Design the adapter between a drone's pusher motor and its blunt plastic tail. The two hole patterns don't match.

Measured from the thrust axis:
- Tail: four M3 threaded inserts at 16 mm to each side, 15 above and below. They sit in pads of 8 mm that stand 3 mm proud of the tail's skin.
- Motor: four M3 holes, 4.5 deep, on a cross of 19 x 25 mm in a base of 32 mm diameter. It can be mounted at any angle.
- All screws are M3 x 6 with heads 1.7 high and 5.7 across.

The motor pushes with up to 20 N and twists with 0.34 N m at 9,500 rpm. It runs warm, outdoors. Air and the motor's lead pass the tail around the adapter, so keep it small. Sixty a year.

Both patterns lie in parallel planes, so a flat plate will do, laser-cut from 6061-T6, tumbled and anodised. Aluminium keeps its grip under warm screws and draws heat from the motor.

I set the motor's cross upright, 12.5 mm to each side and 9.5 above and below. Its holes then fall between the diagonal arms to the tail, and every screw head has room. The motor's screws go in from the tail side; their 1.7 mm heads fit in the 3 mm behind the plate.

The thickness of 2.28 mm suits the screws: 6 - 2.28 = 3.7 mm enters the motor, short of the 4.5 mm depth. A plate under 1.5 mm would let them bottom.

A 33 mm disc backs the whole motor base, and four 10 mm arms reach the tail's holes. Strength is no concern: 5 N per arm, 6 mm out from the motor's base, on 10 x 2.28² / 6 = 8.7 mm³, is about 3.5 MPa. The inner corners have 3 mm fillets, and a 10 mm hole is cut in the centre.

CAD program (OpenSCAD, mm):

```openscad
// Cross mount.

$fn = 96;

PUSH_MOTOR_CIRCLES = [19, 25];
MOUNT_T = 2.28;
MOUNT_HOLE = [16, 15];
MOUNT_HUB = 33;
MOUNT_BORE = 10;
M3_HOLE = 3.4;

eps = 0.01;

// A motor's four tapped holes, on its diagonals.
function base_holes(circles) =
    [for (k = [0:3]) circles[k % 2] / 2 * [cos(45 + 90 * k), sin(45 + 90 * k)]];

MOUNT_HOLES = [for (sx = [1, -1], sy = [1, -1]) [sx * MOUNT_HOLE[0], sy * MOUNT_HOLE[1]]];

module cross_outline() {
    // 3 mm fillets where the arms meet the hub
    offset(r = -3) offset(delta = 3) {
        circle(d = MOUNT_HUB);
        for (p = [MOUNT_HOLES[0], MOUNT_HOLES[1]])
            hull() {
                translate(p) circle(d = 10);
                translate(-p) circle(d = 10);
            }
    }
}

module hole(d) {
    translate([0, 0, -eps]) cylinder(d = d, h = MOUNT_T + 2 * eps);
}

module cross() {
    difference() {
        linear_extrude(MOUNT_T) cross_outline();
        for (p = MOUNT_HOLES)
            translate(p) hole(M3_HOLE);
        rotate(45)
            for (p = base_holes(PUSH_MOTOR_CIRCLES))
                translate(p) hole(M3_HOLE);
        hole(MOUNT_BORE);
    }
}

cross();
```
